A drone carries a 350 g camera on rubber dampers. Please design the piece between the two.

The pan axis is the datum. The camera's base is flat and 58 across, with four M2.5 threads, 6 deep, on a 40 circle at 0, 90, 180 and 270°. Its cable leaves at the centre. Four dampers, 8 across, stand at (±27, ±27) with M2.5 threads in their tops. Both the camera's base and the dampers touch the same face of the piece. There is free space of 66 x 66 around the axis and 10 behind.

The aircraft stands upright with the camera looking out sideways. A 3 g landing therefore loads the piece across the axis with about 10 N, acting some 50 out. Fast vibration comes from the rotors. 250 a year.

Camera and dampers meet the same face, so this is a flat plate. The landing gives 10 N x 50 mm = 0.5 N m, which the dampers, 54 mm apart, take with about 5 N each. A 1.5 mm sheet of aluminium 5052-H32 carries that over the short way from the camera's screws to the dampers.

The plate is 63 mm square, so 4.5 mm of metal lies outside the centre of each damper. The corners are rounded to the same 4.5 mm.

A 26 mm hole in the middle passes the cable and its plug. Four 14 mm holes on the diagonals take out weight where no screw sits. They leave 4 mm to the centre hole and more than 5 mm to the damper holes. The plate weighs about 11 g.

Laser cutting makes outline and holes in one go, without a tool. Tumbling then takes the sharp edges off, since the cable runs over one of them.

The model, in build123d:

```python
"""Gimbal plate."""

from build123d import *

GIMBAL_PCD = 40
GIMBAL_PLATE = 1.5
DAMPER_PITCH = 54
GIMBAL_HOLES = [(GIMBAL_PCD / 2, 0), (0, GIMBAL_PCD / 2), (-GIMBAL_PCD / 2, 0), (0, -GIMBAL_PCD / 2)]
DAMPER_HOLES = [(a * DAMPER_PITCH / 2, b * DAMPER_PITCH / 2) for a in (1, -1) for b in (1, -1)]
CLEAR = {2: 2.4, 2.5: 2.9, 3: 3.4}  # ISO 273, medium

with BuildPart() as plate:
    with BuildSketch():
        RectangleRounded(DAMPER_PITCH + 9, DAMPER_PITCH + 9, 4.5)
        Circle(13, mode=Mode.SUBTRACT)
        with Locations(*GIMBAL_HOLES, *DAMPER_HOLES):
            Circle(CLEAR[2.5] / 2, mode=Mode.SUBTRACT)
        with PolarLocations(24, 4, 45):
            Circle(7, mode=Mode.SUBTRACT)
    extrude(amount=GIMBAL_PLATE)

result = plate.part
```
